Two of these wheels share one motor in a walking toy. They mesh with each other and turn opposite ways; each must carry its own shaft in one direction and slip in the other. That makes 200,000 a year.

The wheel turns freely on a round 3 mm steel shaft, at about 61 rpm. An 11-tooth pinion of module 0.5, shifted by +0.3, drives one of them at 11.5 mm; the two wheels are 17.25 mm apart.

On one side a dog slides on the shaft's sleeve, pushed by a spring of 2.1 N, or 2.7 N when the teeth ride over each other. It has six saw teeth, 1 mm high, between radii of 3.7 and 5.5 mm. Its two keys reach in to 2.55 mm from the axis, level with its face. On the other side the wheel bears on a fixed ring.

Torque is 91 N mm at most. While it slips, the wheel may drag the parked shaft with 15 N mm at most.

A pinion of 11 at 11.5 mm with module 0.5 leaves 35 teeth for the wheel. They are shifted by −0.3 to suit the pinion, which is also why two wheels fit at 17.25 mm instead of 17.5. Acetal slides well on the steel shaft, and moulding gives gear and clutch teeth together. The gear is 2.8 mm wide and the bore 3.1 mm.

The six saw teeth match the dog's: square one way, ramped at 18° the other. Driving, 91 N mm at a mean radius of 4.6 mm is 20 N, shared by the square faces. Slipping, the teeth drag with 2.7 × 4.6 × tan(18° + 11° of friction) = 7 N mm, which leaves room for friction on the shaft.

A hub 6.8 mm across stands 1.15 mm from the gear's face, 0.15 mm higher than the teeth. The dog's keys seat on it, so the tips of the teeth never grind on the opposite face.

The part in build123d (millimetres):

```python
"""Clutch wheel. It runs on the round middle of its steel shaft. The dog's keys seat on its hub, which keeps the teeth's tips clear."""

import math
from build123d import *

MODULE, SHIFT, BACKLASH = 0.5, 0.3, 0.08
WHEEL_TEETH = 35
SHAFT_D = 3
JOURNAL = 7
CLUTCH_WHEEL_Z = (1.5, 4.3)
DOG_D = 11.4
DOG_TEETH = 6
DOG_TOOTH = (1.8, 3.4, 1)
RUN, PLAY = 0.2, 0.15  # how much smaller the hub is than the shaft's sleeve, and how far the clutch teeth's tips stay clear


def polar(r, degrees, about=(0, 0)):
    return about[0] + r * math.cos(math.radians(degrees)), about[1] + r * math.sin(math.radians(degrees))


def post(at, d, z0, z1, draft=0.0):
    """A round boss or hole, d across at z0, that widens by the draft on its way to z1."""
    way = Plane((*at, z0), x_dir=(1, 0, 0), z_dir=(0, 0, z1 - z0))
    long = abs(z1 - z0)
    return Solid.make_cone(d / 2, d / 2 + long * math.tan(math.radians(draft)), long, way) if draft else Solid.make_cylinder(d / 2, long, way)


def mouth(at, d, z, lead):
    """The chamfer of a hole that opens at z; lead points into the hole."""
    return post(at, d - 0.2, z + lead + math.copysign(0.1, lead), z - math.copysign(0.02, lead), 45)


def toothed(teeth, shift):
    """An involute outline of 20 degrees with a tooth on X."""
    pitch, pressure = MODULE * teeth / 2, math.radians(20)
    base, tip, root = pitch * math.cos(pressure), pitch + MODULE * (1 + shift), pitch - MODULE * (1.25 - shift)
    involute = lambda a: math.tan(a) - a
    at_base = (MODULE * (math.pi / 2 + 2 * shift * math.tan(pressure)) - BACKLASH / 2) / (2 * pitch) + involute(pressure)
    wide = lambda r: math.degrees(at_base - involute(math.acos(min(base / r, 1))))
    radii, edges = (base, base + 0.45 * (tip - base), tip), []
    for k in range(teeth):
        a, b = 360 * k / teeth, 360 * (k + 1) / teeth
        rising, falling = ([polar(r, a + s * wide(r)) for r in radii] for s in (-1, 1))
        gap = falling[0], polar(root, a + wide(base)), polar(root, b - wide(base)), polar(base, b - wide(base))
        edges += [Edge.make_three_point_arc(*rising), Edge.make_line(rising[2], falling[2]), Edge.make_three_point_arc(*falling), *(Edge.make_line(p, q) for p, q in zip(gap, gap[1:]))]
    face = Face(Wire(edges))
    return face if face.normal_at().Z > 0 else -face


def dog_teeth():
    """Saw teeth on a face: square toward the wheel's forward turn, ramped the other way."""
    wide, ramp, high = DOG_TOOTH
    tooth = Solid.extrude(Face(Wire.make_polygon([(DOG_D / 2 - wide - 0.2, y, z) for y, z in ((0.01, -0.2), (ramp, -0.2), (ramp, 0), (0.3, high), (0.01, high))])), (wide, 0, 0))
    return [Rot(0, 0, 360 * k / DOG_TEETH) * (tooth & post((0, 0), DOG_D - 0.2, -1, 2)) for k in range(DOG_TEETH)]


DOG_FACE = CLUTCH_WHEEL_Z[0] - DOG_TOOTH[2] - PLAY

hub = CLUTCH_WHEEL_Z[0] - DOG_FACE
with BuildPart() as wheel:
    extrude(toothed(WHEEL_TEETH, -SHIFT), CLUTCH_WHEEL_Z[1] - CLUTCH_WHEEL_Z[0])
    add([post((0, 0), JOURNAL - RUN, 0, -hub), *(Rot(180, 0, 0) * tooth for tooth in dog_teeth())])
    Hole(SHAFT_D / 2 + 0.05)
    add(mouth((0, 0), SHAFT_D + 0.1, -hub, 0.3), mode=Mode.SUBTRACT)

result = wheel.part
```
